- Base of a folding quadcopter. 200,000 a year.
- Datum: ground under the centre; nose −y, z up, mm.
- Four arms turn about (±18.5, ±19.8). Bores: 3.9 from z 18, 3.1 above z 19.9. Beams: 5.1 wide, z 18.5 to 22.5. They swing 80° inward from 23.5° off abeam; below z 20.5 each has a radial stop face, 32° off its line. Two 0.5 motor leads run from each into the hull, z 20.5 to 21.6.
- Each arm takes 10 N, upward or sideways, 16.8 from its axis.
- Yokes tie the pivots' tops: 3.0 bores, z 22.6 to 23.6.
- Tapping screws, heads 2.7: 1.4 × 6 for the yokes (one down into each pivot, seated at z 24.4) and the board; 1.4 × 10, from below, for the canopy.
- Cell 20.5 × 27 × 7.2, centred, on a 0.5 pad; needs 0.5 to swell.
- Circuit board: underside z 17.7; 1.8 holes at (±6.4, ±20.5), 1.3 hole at (9, −20.5), slot at (−9, 20.5).
- Canopy seam: z 22.8 amidships, 19.2 at y ±31.5; screw bosses at ±(6.4, 20.5).
- Nose leans 26.7°; lamp disc 13.1, coned 30°, at z 14.4.
- Tail: USB socket at x 4.35, switch at −4.45.

The arms decide this part. Each turns on a post that is 3.8 mm at its foot and 3.0 above, so it is thickest where a landing bends it, and the yoke holds its top. A finger's 10 N at 16.8 mm gives 168 N·mm, so each shoulder has two stops: its own wall, ending in a radial face, for the open arm, and a short wall in the slot for the folded one.

I mould it in ABS, with a floor and sides of 1 mm and ends of 1.2 mm, but 0.9 mm in the tail's upright panel. The edges of the arm slots lean 3.5°, so the mould's halves close without rubbing. The nose seat faces forward and needs a slide.

The floor's top lies at z 9.4: pad, cell and 0.6 mm for swelling then reach the board at 17.7. Low ribs keep the cell in place. Four posts carry the board. Two take its screws, and two are hollow from below for the canopy's. Two 1.2 mm dowels locate the board.

The part in build123d (millimetres):

```python
"""Hull."""

from functools import cache
from math import cos, radians, sin, tan
from build123d import *

PIVOT_X, PIVOT_Y = 18.5, 19.8
ARM_SWEEP = 23.5
SHOULDER_SWEEP = 36
FOLD = 80  # toward the middle of the body
CORNERS = {"front left": (1, -1), "rear right": (-1, 1), "rear left": (1, 1), "front right": (-1, -1)}
WALL, END_WALL, INSIDE_ROUND, RIB_ROOT, DRAFT, RIB_DRAFT = 1, 1.2, 0.5, 0.3, 1, 0.6
SHUT_OFF = 3.5  # the lean of an opening's edge where the mould's halves shut on each other
BELLY_Z, BELLY_HALF, BELLY_END = 8.4, 11.9, 26.2
WAIST_Z, WAIST_HALF = 18.5, 13.45
END_LEAN = 26.7  # the tail leans as the nose does
NOSE_ROUND = 0.3
SEAM_Z, SEAM_END, SEAM_DROP, SIDE_TAPER = 22.8, 31.5, 3.6, 2.9
CREASE = [  # y, the crease's x and z, the crown over it
    (-35, 7.9, 20.8, 0.5),
    (-28, 9.1, 25.8, 0.6),
    (-21, 9.9, 28.7, 0.7),
    (-14, 10.4, 30.3, 0.7),
    (-7, 10.7, 31.1, 0.6),
    (0, 11.0, 31.4, 0.55),
    (7, 11.1, 31.3, 0.6),
    (14, 10.9, 30.6, 0.85),
    (21, 10.2, 28.8, 1.0),
    (28, 9.1, 25.8, 0.8),
    (35, 7.9, 20.8, 0.5),
]
SIDE_FULL = 0.78  # how much of the canopy's side stands upright before it turns in
RIM = 0.5
REBATE = 0.4
SEAM_PLAY = 0.15
FLOOR_Z = BELLY_Z + WALL
VENT_LENGTH, VENT_WIDTH, VENT_YS = 6, 1.5, (17, 20, 23)  # ahead of the cell and behind it
PANEL_Y, PANEL_Z, PANEL_WALL, TAIL_SILL = 32.8, 16.4, 0.9, 18.3  # an upright panel in the tail for switch and socket
DISC_D = 13.2
DISC_Z = 14.4
DISC_CONE = 30
SHOULDER_R, SHOULDER_LENGTH, CHEEK_WALL = 4.6, 14, 0.9
CHEEK_Z = 16.8
SLOT_Z = 18.4
CAP_Z0 = 22.6
CHEEK_ROUND = 1.3
CHEEK_ROOT = 0.35
SLOT_LENGTH = 7.3
WELL_Z = 24.4
PIN_D, PIN_Z, PIN_FOOT_D, PIN_STEP_Z, ROOT_ROUND = 3, 23.6, 3.8, 19.4, 0.2  # the screw reaches down into the pin's thick foot
THRUST_Z = 18
STOP_Y, STOP_THICK, STOP_END, STOP_Z = 3, 1, 8.6, 22.3  # the wall in the slot that ends the folding
OPEN_STOP, OPEN_STOP_Z = 32, 20.3  # the angle from the open beam at which the shoulder's wall ends square, and up to where
SILL_Z = 20.2
GUSSET_X, GUSSET_Z, GUSSET_THICK = 7, 17.5, 0.9
BEAM_HALF = 2.55
BEAM_Z0 = 18.5
JOINT_Z = 20.5
EDGE_ROUND = 0.2
EYE_R = 2.6
LEAD_IN = 0.3
SCREW_D = 1.4
SCREW_LENGTH = 6
PILOT_D, CLEAR_D, SCREW_ROOM = 1.1, 1.6, 0.7
CELL, CELL_PLAY, CELL_RIB_X, CELL_RIB_HEIGHT = (20.5, 27, 7.2), 0.25, 2.6, 2.8
BOARD_Z, BOARD_THICK = 17.7, 0.8
POST_X, POST_Y, POST_D, SINK_D = 6.4, 20.5, 2.9, 3.2
BOARD_SCREWS = [(POST_X, -POST_Y), (-POST_X, POST_Y)]
CANOPY_SCREWS = [(-POST_X, -POST_Y), (POST_X, POST_Y)]
DOWEL_X = 9
DOWEL_D = 1.2
DOWEL_Z = 19.2
DOWELS = [(DOWEL_X, -POST_Y), (-DOWEL_X, POST_Y)]  # in a hole and a slot of the board
SINK_Z = BOARD_Z - 1
SWITCH_X = -4.45
SWITCH_TRAVEL = 1.5
KNOB = (1.3, 3, 0.9)
CHARGE_X = 4.35
CHARGE_BODY = (7.5, 5, 2.45)
TAIL_OPENINGS = [(SWITCH_X, KNOB[0] + SWITCH_TRAVEL + 0.6), (CHARGE_X, CHARGE_BODY[0] + 0.5)]
HANGING = (Align.CENTER, Align.CENTER, Align.MAX)


def slope(angle):
    return tan(radians(angle))


def seam_z(y):
    return SEAM_Z - SEAM_DROP * (y / SEAM_END) ** 2


def narrowing(y):
    return SIDE_TAPER * (y / SEAM_END) ** 2


def end_y(z):
    return BELLY_END + (z - BELLY_Z) * slope(END_LEAN)


def level(z):
    return Plane.XY.offset(z)


def across(y):
    """A sketch plane across the body."""
    return Plane.XZ.offset(-y)


def nearest(sketch, x, y):
    return sketch.vertices().sort_by_distance((x, y, 0))[0]


def hand(name):
    """1 for the corners whose arm folds and whose rotor turns anticlockwise, seen from above; else -1."""
    return -CORNERS[name][0] * CORNERS[name][1]


def heading(name, sweep):
    sx, sy = CORNERS[name]
    return sy * sweep if sx > 0 else 180 - sy * sweep


def pivot(name, sweep=ARM_SWEEP):
    """The place of a folding axis, with x pointing outward at this sweep."""
    sx, sy = CORNERS[name]
    return Pos(sx * PIVOT_X, sy * PIVOT_Y) * Rot(Z=heading(name, sweep))


def at_shoulders(shape, names=CORNERS):
    """A feature of the front left shoulder, drawn about its pivot, at these shoulders."""
    other = shape.mirror(Plane.XZ)
    return [pivot(name, SHOULDER_SWEEP) * (shape if hand(name) > 0 else other) for name in names]


NOSE = Plane((0, -end_y(DISC_Z), DISC_Z), x_dir=(1, 0, 0), z_dir=(0, -cos(radians(END_LEAN)), -sin(radians(END_LEAN))))
ARM_SET = SHOULDER_SWEEP - ARM_SWEEP  # the open arm against its shoulder


@cache
def tub(inset=0):
    """The hull's belly and sides, running on past the ends and the seam."""
    with BuildPart() as form:
        for y in (-36, 0, 36):
            waist = WAIST_HALF - narrowing(y) - inset
            belly = BELLY_HALF - narrowing(y) - 0.75 * inset
            with BuildSketch(across(y)):
                with BuildLine():
                    side = Line((waist + 10 * slope(DRAFT), WAIST_Z + 10), (waist, WAIST_Z))
                    bilge = TangentArc(side @ 1, (belly, BELLY_Z + inset), tangent=side % 1)
                    mirror(about=Plane.YZ)
                    for end in (side @ 0, bilge @ 1):
                        Line(end, (-end.X, end.Y))
                make_face()
        loft()
    return form.part


@cache
def arch(inset=0):
    """The canopy's crowned top and round sides, running on past the ends and under the seam."""
    with BuildPart() as form:
        for y, x, z, crown in CREASE:
            foot = (WAIST_HALF + 0.08 - narrowing(y) - inset, seam_z(y) - 1 - inset)
            toward_end = (y / SEAM_END) ** 2
            crease = (x - 0.5 * inset, z - inset * (1 + 0.2 * toward_end))
            upright = (SIDE_FULL - 0.2 * toward_end) * (crease[1] - foot[1])
            with BuildSketch(across(y)):
                with BuildLine():
                    Bezier(foot, (foot[0] - upright * slope(DRAFT), foot[1] + upright), crease)
                    mirror(about=Plane.YZ)
                    ThreePointArc(crease, (0, crease[1] + crown), (-crease[0], crease[1]))
                    Line(foot, (-foot[0], foot[1]))
                make_face()
        loft()
    return form.part


@cache
def between_ends(inset=0):
    """All that lies between the leaning planes of nose and tail."""
    with BuildPart() as form:
        with BuildSketch(Plane.YZ):
            low, high = (end_y(z) - inset / cos(radians(END_LEAN)) for z in (0, 40))
            Polygon((-low, 0), (low, 0), (high, 40), (-high, 40), align=None)
        extrude(amount=30, both=True)
    return form.part


@cache
def tail_panel(inset=0):
    """The step that stands out of the leaning tail"""
    with BuildPart() as form:
        with BuildSketch(level(PANEL_Z + inset)):
            with Locations((0, PANEL_Y - inset)):
                Rectangle(3 * WAIST_HALF, 5, align=(Align.CENTER, Align.MAX))
        extrude(amount=8, taper=-RIB_DRAFT)
    return form.part


@cache
def under_seam():
    """All that lies under the arched seam of hull and canopy."""
    with BuildPart() as form:
        with BuildSketch(Plane.YZ):
            with BuildLine():
                seam = ThreePointArc(*[(y, seam_z(y)) for y in (-37, 0, 37)])
                Polyline(seam @ 1, (80, seam_z(37)), (80, -30), (-80, -30), (-80, seam_z(37)), seam @ 0)
            make_face()
        extrude(amount=80, both=True)
    return form.part


@cache
def lower_cheek(inset=0):
    """A shoulder under its cap, about the pivot, with x pointing outward."""
    with BuildPart() as form:
        with BuildSketch(level(CAP_Z0)):
            with Locations((-SHOULDER_LENGTH / 2, 0)):
                SlotCenterToCenter(SHOULDER_LENGTH, 2 * (SHOULDER_R - inset))
        extrude(amount=CHEEK_Z + inset - CAP_Z0, taper=DRAFT)
        fillet(form.edges().group_by(Axis.Z)[0], CHEEK_ROUND - inset)
    return form.part


def open_stop(top, root):
    """What lies behind the open stop's face, in the arm's coordinates. The face is radial, so the arm pushes along the shoulder's wall."""
    lean = (top - SLOT_Z) * slope(SHUT_OFF)
    with BuildPart() as form:
        with BuildSketch(Plane.YZ.rotated((0, 0, -OPEN_STOP))) as section:
            Polygon((-SHOULDER_R, THRUST_Z), (CHEEK_WALL, THRUST_Z), (CHEEK_WALL, SLOT_Z), (0, SLOT_Z), (-lean, top), (-SHOULDER_R, top),
                    align=None)
            fillet(nearest(section, 0, SLOT_Z), root)
        extrude(amount=SLOT_LENGTH)
    return form.part


@cache
def arm_slot():
    """The opening that an arm swings in; at its near end the wall's lower half runs on into the arm's notch and stops the open arm."""
    floor_z = BEAM_Z0 + EDGE_ROUND
    half = BEAM_HALF - (JOINT_Z - floor_z) * slope(DRAFT) - (floor_z - SLOT_Z) * slope(SHUT_OFF)
    flank = [Vector(x, -half).rotate(Axis.Z, ARM_SET) for x in (0, 7)]
    with BuildPart() as form:
        with BuildSketch(level(SLOT_Z)):
            Polygon(*flank, (7, 6), (-SLOT_LENGTH, 6), (-SLOT_LENGTH, STOP_Y), align=None)
        extrude(amount=CAP_Z0 + 1 - SLOT_Z, taper=-SHUT_OFF)
        add(Rot(Z=ARM_SET) * open_stop(OPEN_STOP_Z, ROOT_ROUND), mode=Mode.SUBTRACT)
    return form.part


@cache
def tail_openings():
    """Notches for the switch and the charge socket; the canopy closes them above."""
    with BuildPart() as form:
        with BuildSketch(level(TAIL_SILL)):
            for x, width in TAIL_OPENINGS:
                with Locations((x, end_y(TAIL_SILL))):
                    Rectangle(width, 7)
        extrude(amount=7, taper=-SHUT_OFF)
    return form.part


@cache
def disc_seat():
    """The countersunk hole that centres the nose disc."""
    with BuildPart() as form:
        with BuildSketch(NOSE):
            Circle(DISC_D / 2)
        extrude(amount=-END_WALL, taper=DISC_CONE)
    return form.part


@cache
def vents():
    with BuildPart() as form:
        with BuildSketch(level(BELLY_Z)):
            with Locations(*[(0, end * y) for y in VENT_YS for end in (1, -1)]):
                SlotOverall(VENT_LENGTH, VENT_WIDTH)
        extrude(amount=WALL, taper=-3 * DRAFT)
    return form.part


@cache
def screw_sinks(grow=0):
    """Wells in the belly for the canopy's screws; grown by a wall, the posts that they form inside."""
    with BuildPart() as form:
        top = SINK_Z + grow * (BOARD_Z - SINK_Z) / WALL
        with BuildSketch(level(top)):
            with Locations(*CANOPY_SCREWS):
                Circle(SINK_D / 2 + grow)
        extrude(amount=BELLY_Z + grow / 2 - top, taper=-RIB_DRAFT)
    return form.part


def pin_outline(play=0):
    """From the cheek's floor up: the pin's foot, a cone, and the stem, with their draft."""
    step = (PIN_FOOT_D - PIN_D) / 2
    rows = [(PIN_FOOT_D, THRUST_Z), (PIN_FOOT_D, PIN_STEP_Z + play), (PIN_D, PIN_STEP_Z + play + step), (PIN_D, PIN_Z)]
    return [((d + play) / 2 - (z - PIN_STEP_Z) * slope(RIB_DRAFT), z) for d, z in rows]


def pivot_pin():
    """The post that an arm turns on."""
    floor, outline = CHEEK_Z + CHEEK_WALL / 2, pin_outline()
    with BuildPart() as pin:
        with BuildSketch(Plane.XZ) as section:
            Polygon((0, floor), (EYE_R, floor), (EYE_R, THRUST_Z), *outline, (0, PIN_Z), align=None)
            fillet(nearest(section, *outline[0]), ROOT_ROUND)
            chamfer(nearest(section, *outline[-1]), LEAD_IN)
        revolve()
    return pin.part


def pilot(clamped):
    """The cored hole for a short screw that clamps this thickness."""
    depth = SCREW_LENGTH - clamped + SCREW_ROOM
    with BuildPart() as hole:
        Cone(PILOT_D / 2 - depth * slope(RIB_DRAFT), PILOT_D / 2, depth, align=HANGING)
        Cone(SCREW_D / 2 - LEAD_IN, SCREW_D / 2, LEAD_IN, align=HANGING)
    return hole.part


def fold_stop():
    """A wall set back in the slot. The folded beam meets its end, and it passes the push on to the shoulder's side."""
    turn = ARM_SET + FOLD
    flank = [(-BEAM_HALF / sin(radians(turn)) + y / slope(turn), y) for y in (STOP_Y, STOP_Y + STOP_THICK)]
    with BuildPart() as wall:
        with BuildSketch(level(JOINT_Z)) as section:
            Polygon(*flank, (-STOP_END, STOP_Y + STOP_THICK), (STOP_THICK - STOP_END, STOP_Y), align=None)
            fillet(nearest(section, *flank[1]), EDGE_ROUND)
        extrude(section.sketch, amount=STOP_Z - JOINT_Z, taper=RIB_DRAFT)
        extrude(section.sketch, amount=THRUST_Z - JOINT_Z, taper=-RIB_DRAFT)
    return wall.part


def cheek_rooms():
    """The hollows of the four cheeks, rounded where floor, walls, stop and sill meet."""
    place = pivot("front left", SHOULDER_SWEEP)
    with BuildPart() as room:
        with BuildSketch(level(CAP_Z0)):
            with Locations((-SHOULDER_LENGTH / 2, 0)):
                SlotCenterToCenter(SHOULDER_LENGTH, 2 * (SHOULDER_R - CHEEK_WALL))
        extrude(amount=THRUST_Z - CAP_Z0, taper=DRAFT)
        add([fold_stop(), place.inverse() * sill()], mode=Mode.SUBTRACT)
        low = room.edges().filter_by(lambda edge: edge.bounding_box().max.Z < SILL_Z + 0.01)
        fillet(low.filter_by(lambda edge: abs(edge.center().Z - WAIST_Z) > 0.01), CHEEK_ROOT)
    return at_shoulders(room.part)


@cache
def hull_room():
    with BuildPart() as room:
        add(tub(WALL) & (between_ends(END_WALL) + tail_panel(PANEL_WALL)))
        floor = room.edges().filter_by(lambda edge: edge.bounding_box().min.Z < FLOOR_Z + 0.1)
        panel = room.edges().filter_by(lambda edge: edge.center().Y > BELLY_END and PANEL_Z < edge.center().Z < SEAM_Z)
        fillet(floor + panel, INSIDE_ROUND)
        for ribs in (cell_ribs(), posts()):
            add(ribs, mode=Mode.SUBTRACT)
            fillet(room.edges(Select.NEW), RIB_ROOT)
    return room.part


@cache
def sill():
    """The side wall runs on across each shoulder's mouth, under the motor's leads"""
    with BuildPart() as form:
        add(tub())
        split(bisect_by=level(SILL_Z), keep=Keep.BOTTOM)
    return form.part


def webs(x, y, top):
    """Four thin webs, one in each quarter of the hull, from x out into the side wall."""
    with BuildPart() as form:
        with BuildSketch(level(top)):
            with GridLocations(x + WAIST_HALF, 2 * y, 2, 2):
                Rectangle(WAIST_HALF - x, GUSSET_THICK)
        extrude(amount=BELLY_Z - top, taper=-RIB_DRAFT)
    return form.part


def cell_ribs():
    """Low ribs round the cell. Those at its ends rise to gussets under the shoulders."""
    top = FLOOR_Z + CELL_RIB_HEIGHT
    with BuildPart() as ribs:
        add(webs(CELL_RIB_X, (CELL[1] + GUSSET_THICK) / 2 + CELL_PLAY + 0.1, GUSSET_Z))
        with BuildSketch(level(top)):
            Rectangle(2 * GUSSET_X, 2 * POST_Y)
        extrude(amount=GUSSET_Z - top, taper=-RIB_DRAFT, mode=Mode.SUBTRACT)
        add(webs(CELL[0] / 2 + CELL_PLAY, CELL[1] / 4, top))
    return ribs.part


def posts():
    """Four posts under the board, each with a gusset to the side wall: two take its screws, two pass the canopy's."""
    with BuildPart() as form:
        with BuildSketch(level(BOARD_Z)):
            with Locations(*BOARD_SCREWS):
                Circle(POST_D / 2)
        extrude(amount=FLOOR_Z - WALL / 2 - BOARD_Z, taper=-RIB_DRAFT)
        add(screw_sinks(WALL))
        add(webs(GUSSET_X, POST_Y, GUSSET_Z))
        fillet(form.edges(Select.NEW).filter_by(lambda edge: edge.bounding_box().size.Z > WALL), RIB_ROOT)
    return form.part


def dowel():
    """It rises out of a post's gusset and locates the board"""
    with BuildPart() as pin:
        with BuildSketch(Plane.XZ) as section:
            foot, tip = [(DOWEL_D / 2 + (BOARD_Z - z) * slope(RIB_DRAFT), z) for z in (FLOOR_Z, DOWEL_Z)]
            Polygon((0, FLOOR_Z), foot, tip, (0, DOWEL_Z), align=None)
            chamfer(nearest(section, *tip), LEAD_IN)
        revolve()
    return pin.part


with BuildPart() as hull:
    ends = between_ends() + tail_panel()
    add(tub() & ends)
    fillet(hull.faces().sort_by_distance(NOSE.origin)[0].edges().filter_by(lambda edge: abs(edge.center().X) > DISC_D / 2), NOSE_ROUND)
    add(under_seam(), mode=Mode.INTERSECT)
    add((arch(WALL + SEAM_PLAY) - between_ends(END_WALL)) & ends)  # nose and tail rise into the canopy
    add((arch(RIM + SEAM_PLAY) - between_ends(REBATE)) & ends)
    add(at_shoulders(lower_cheek()))
    add(cheek_rooms(), mode=Mode.SUBTRACT)
    add(hull_room(), mode=Mode.SUBTRACT)
    add(at_shoulders(arm_slot()), mode=Mode.SUBTRACT)
    add(at_shoulders(fold_stop()))
    add(at_shoulders(pivot_pin()))
    with Locations(*[pivot(name) * Pos(Z=PIN_Z) for name in CORNERS]):
        add(pilot(WELL_Z - PIN_Z), mode=Mode.SUBTRACT)
    add(disc_seat(), mode=Mode.SUBTRACT)
    add(tail_openings(), mode=Mode.SUBTRACT)
    add(vents(), mode=Mode.SUBTRACT)

    # The posts' holes and the board's dowels
    add(screw_sinks(), mode=Mode.SUBTRACT)
    with Locations(*[(x, y, BOARD_Z) for x, y in BOARD_SCREWS]):
        add(pilot(BOARD_THICK), mode=Mode.SUBTRACT)
    with Locations(*[(x, y, BOARD_Z) for x, y in CANOPY_SCREWS]):
        Hole(CLEAR_D / 2, 2)
    with Locations(*DOWELS):
        add(dowel())

result = hull.part
```
